In a benchtop heat sealer, a control board stands just in front of a platen that reaches 190 °C. We need a screen between them.

Measure back from the board's rear face and up from its lower edge. The board is 148 mm wide and 79 mm high. The raised platen is 126 mm wide. Its front face is 14.4 mm back and spans heights 1.5 to 15.5 mm.

Leave at least 5 mm of air on each side of the screen: for solder joints and screw heads at the board, and for movement at the platen. A safety door passes underneath with its top at −3 mm, so stay above −1 mm.

Two upright side plates, with inner faces 158 mm apart, have 3.4 mm holes 18.4 mm back, at heights 10.5 and 40.5 mm. Screws can only be driven from outside. The screen carries its own weight. We build 1,000 a year.

The screen has to stop heat in a 14.4 mm gap and hang between two plates. A single folded sheet does both. It is 1.52 mm steel, which stands the heat of a 190 °C face close by, laser cut and powder coated black.

The web sits 7.4 mm behind the board and 5.5 mm in front of the platen. It is 50.5 mm high, starting level with the board's lower edge. A line from the platen's top front edge over the web's top passes the board at 15.5 + 35 × 14.4 / 5.5 = 107 mm. That is above the board's 79 mm, so the raised platen's front face cannot radiate straight onto it.

The screw holes lie behind the web, so both ends fold rearwards, as legs 17 mm deep and 158 mm apart outside. Each leg has two 4.2 mm holes for M3 clinch nuts, because no spanner reaches inside. The holes start 5.9 mm from the bend, so folding does not distort them.

The part in FreeCAD (millimetres):

```python
"""Liner, the screen between board and platen.

The solid's y runs back from the web's front face, 7.4 mm behind the board's
rear face; z = 164.5 is the board's lower edge. LINER_Y and the y values in
LINER_SCREWS count from the machine's zero, 42.4 mm behind the board's rear face.
"""

import FreeCAD as App
import Part
from FreeCAD import Vector

T_PANEL = 1.52
FRAME_X = 79
LINER_Y, LINER_ZS, LINER_SCREWS = -35, (164.5, 215), [(-24, 175), (-24, 205)]
CLINCH_HOLE = {3: 4.2, 4: 5.4}
RIGHT = Vector(1, 0, 0)
UP = Vector(0, 0, 1)

t, high = T_PANEL, LINER_ZS[1] - LINER_ZS[0]
height = 17
r = t
bend_x, bend_y = FRAME_X - r - t, r + t
z = LINER_ZS[0]
left, right = Vector(-bend_x, bend_y, z), Vector(bend_x, bend_y, z)


def line(x1, y1, x2, y2):
    return Part.makeLine(Vector(x1, y1, z), Vector(x2, y2, z))


section = Part.Wire([
    # outside
    line(-FRAME_X, height, -FRAME_X, bend_y),
    Part.makeCircle(r + t, left, UP, 180, 270),
    line(-bend_x, 0, bend_x, 0),
    Part.makeCircle(r + t, right, UP, 270, 360),
    line(FRAME_X, bend_y, FRAME_X, height),
    # inside
    line(FRAME_X, height, FRAME_X - t, height),
    line(FRAME_X - t, height, FRAME_X - t, bend_y),
    Part.makeCircle(r, right, UP, 270, 360),
    line(bend_x, t, -bend_x, t),
    Part.makeCircle(r, left, UP, 180, 270),
    line(t - FRAME_X, bend_y, t - FRAME_X, height),
    line(t - FRAME_X, height, -FRAME_X, height),
])
liner = Part.Face(section).extrude(UP * high)

# each screw line goes through both legs
for screw_y, screw_z in LINER_SCREWS:
    start = Vector(-FRAME_X - 1, screw_y - LINER_Y, screw_z)
    liner = liner.cut(Part.makeCylinder(CLINCH_HOLE[3] / 2, 2 * FRAME_X + 2, start, RIGHT))

result = liner
Part.show(result)
```
